A back-pressure regulator in the day-tank bay has to stand off the left wall, in line with its tubes. This part carries it. Take the wall's inner face and the axis of the regulator's two level ports as datums.

The port axis is 68 mm from the wall. The back of the regulator's mounting foot is 40 mm from the wall. The foot is 88 mm wide and 8 mm thick and spans 20 to 62 mm below the axis. It has two 5.5 mm holes, 50 mm below the axis and 36 mm to either side of the middle. The regulator weighs 0.62 kg, and its tube nuts are tightened in place.

The wall is 12 mm PP with another bay behind it, so it must not be pierced. Fumes and drips of acid or alkali reach this spot. We need 40 a year.

All this part does is fill 40 mm between wall and regulator and hold two screws. At 40 pieces a year a solid block is the simplest answer: PP slab, routed to 88 x 110 mm and left 40 mm thick. PP matches the wall, so the block is welded on and no screw goes through to the next bay.

The weight is slight: 0.62 kg is 6 N, and at 68 mm from the wall that is 0.4 N m. Tightening the tube nuts loads it more, and a solid block doesn't flex as a thin bracket would.

The block is as wide as the regulator's foot and starts level with the port axis, so it backs the whole foot. The two M5 threads are 15 mm deep. With 8 mm of foot, a 20 mm screw enters them by 12 mm. The drilled holes end 23 mm short of the wall.

The part in build123d (millimetres):

```python
"""Regulator pad, drawn lying on its back: z = 0 is the wall's inner face, y points up and y = 0 is level with the port axis."""

from build123d import *

COARSE = {4: 0.7, 5: 0.8, 6: 1, 8: 1.25, 10: 1.5, 12: 1.75, 14: 2}
MOUNTING_TAP = (5, 15)
BAY_W = 800
SHEET = 12
IN_X = BAY_W / 2 - SHEET
LOOP_AT = (-320, 735, 1585)
LOOP_W = 56
LOOP_PAD_W, LOOP_PAD_Z, LOOP_PAD_T = 88, (-110, 0), IN_X + LOOP_AT[0] - LOOP_W / 2
LOOP_SCREW = (36, -50)
LOOP_SCREWS = [(s * LOOP_SCREW[0], LOOP_SCREW[1]) for s in (-1, 1)]
Z = Vector(0, 0, 1)
ON_BASE = (Align.CENTER, Align.CENTER, Align.MIN)


def rod(d, starts, way, length, mode=Mode.ADD):
    with Locations(*[Plane(start, z_dir=way) for start in (starts if isinstance(starts, list) else [starts])]):
        Cylinder(d / 2, length, align=ON_BASE, mode=mode)


def drill(d, starts, way, depth):
    rod(d, starts, way, depth, Mode.SUBTRACT)


def core_size(d, pitch):
    """The stock drill for a tapped hole."""
    return round(d - pitch, 1) if d - pitch < 13 else round(2 * (d - pitch)) / 2


def tap(d, pitch, starts, way, depth):
    """A blind thread, with two pitches of core hole under it."""
    drill(core_size(d, pitch), starts, way, depth + 2 * pitch)
    drill(d, starts, way, depth)


def screw_holes(starts, way, d, depth):
    tap(d, COARSE[d], starts, way, depth)


def plate(u0, u1, v0, v1, thickness, radius=0, plane=Plane.XY, mode=Mode.ADD):
    with BuildSketch(plane) as sketch, Locations(((u0 + u1) / 2, (v0 + v1) / 2)):
        RectangleRounded(u1 - u0, v1 - v0, radius) if radius else Rectangle(u1 - u0, v1 - v0)
    extrude(sketch.sketch, thickness, mode=mode)


with BuildPart() as part:
    plate(-LOOP_PAD_W / 2, LOOP_PAD_W / 2, *LOOP_PAD_Z, LOOP_PAD_T)
    screw_holes([(*at, LOOP_PAD_T) for at in LOOP_SCREWS], -Z, *MOUNTING_TAP)

result = part.part
```
